The motor of a small aircraft sits behind a bulkhead, and its long shaft carries the propeller well ahead of it. The shaft needs a second support near the propeller.

All distances run forward from the motor's mounting face:

- Bulkhead: 3 mm thick, against the motor's face. Four M3 screws on a 25 mm circle go through it into the motor.
- Shaft: 5 diameter, up to 9,000 rpm.
- Bearing: 5 x 11 x 5 mm, bought. It should sit as far forward as possible.
- The propeller's clamp, 14 diameter, begins at 31.
- Load: a gyroscopic moment of about 0.3 N m in a sharp turn. Thrust stays in the motor.
- The motor's heat reaches the part.
- Yearly need: 100.

The bearing has to run true with a shaft that the motor already guides. So seat, neck and flange are turned in one chucking from aluminium 6061-T6, which also stands the motor's heat.

The flange, 32 mm across and 3 mm thick, lies on the bulkhead and shares the motor's four screws. Their holes are 3.4 mm, so the shaft can centre the housing before the screws are tightened. The neck is 15 mm across, which leaves 2.2 mm beside the screw heads.

The housing ends at 30 mm, 1 mm behind the propeller's clamp. The bearing is pressed into a 10.99 mm seat from 25 to 30, with a small lead at the mouth. Its middle is 27.5 mm from the motor, so 0.3 N m gives about 11 N, which the 2 mm wall round the seat carries easily. Behind the seat a 9 mm bore clears the shaft.

The model, in FreeCAD:

```python
"""Bearing housing."""

import math
import FreeCAD as App
import Part
from FreeCAD import Vector

ply = 3
motor_pcd = 25
housing_flange, housing_end = (32, 3), 30
nose_bearing = (5, 11, 5)  # 685


def sin(degrees):
    return math.sin(math.radians(degrees))


def cos(degrees):
    return math.cos(math.radians(degrees))


motor_screws = [(motor_pcd / 2 * cos(a), motor_pcd / 2 * sin(a)) for a in range(45, 360, 90)]


def turned(profile):
    """A piece turned about z from its half section (r, z)."""
    points = [Vector(r, 0, z) for r, z in profile]
    face = Part.Face(Part.makePolygon(points + points[:1]))
    return face.revolve(Vector(0, 0, 0), Vector(0, 0, 1), 360)


housing_seat, housing_bore = housing_end - nose_bearing[2], nose_bearing[1] - 0.01  # the bearing is pressed in
housing_profile = [(4.5, ply), (housing_flange[0] / 2, ply), (housing_flange[0] / 2, ply + housing_flange[1]), (7.5, ply + housing_flange[1]), (7.5, housing_end - 0.5),
                   (7, housing_end), (5.8, housing_end), (housing_bore / 2, housing_end - 0.3), (housing_bore / 2, housing_seat), (4.5, housing_seat)]

housing = turned(housing_profile)
for x, y in motor_screws:
    housing = housing.cut(Part.makeCylinder(1.7, housing_flange[1] + 2, Vector(x, y, ply - 1)))

result = housing
Part.show(result)
```
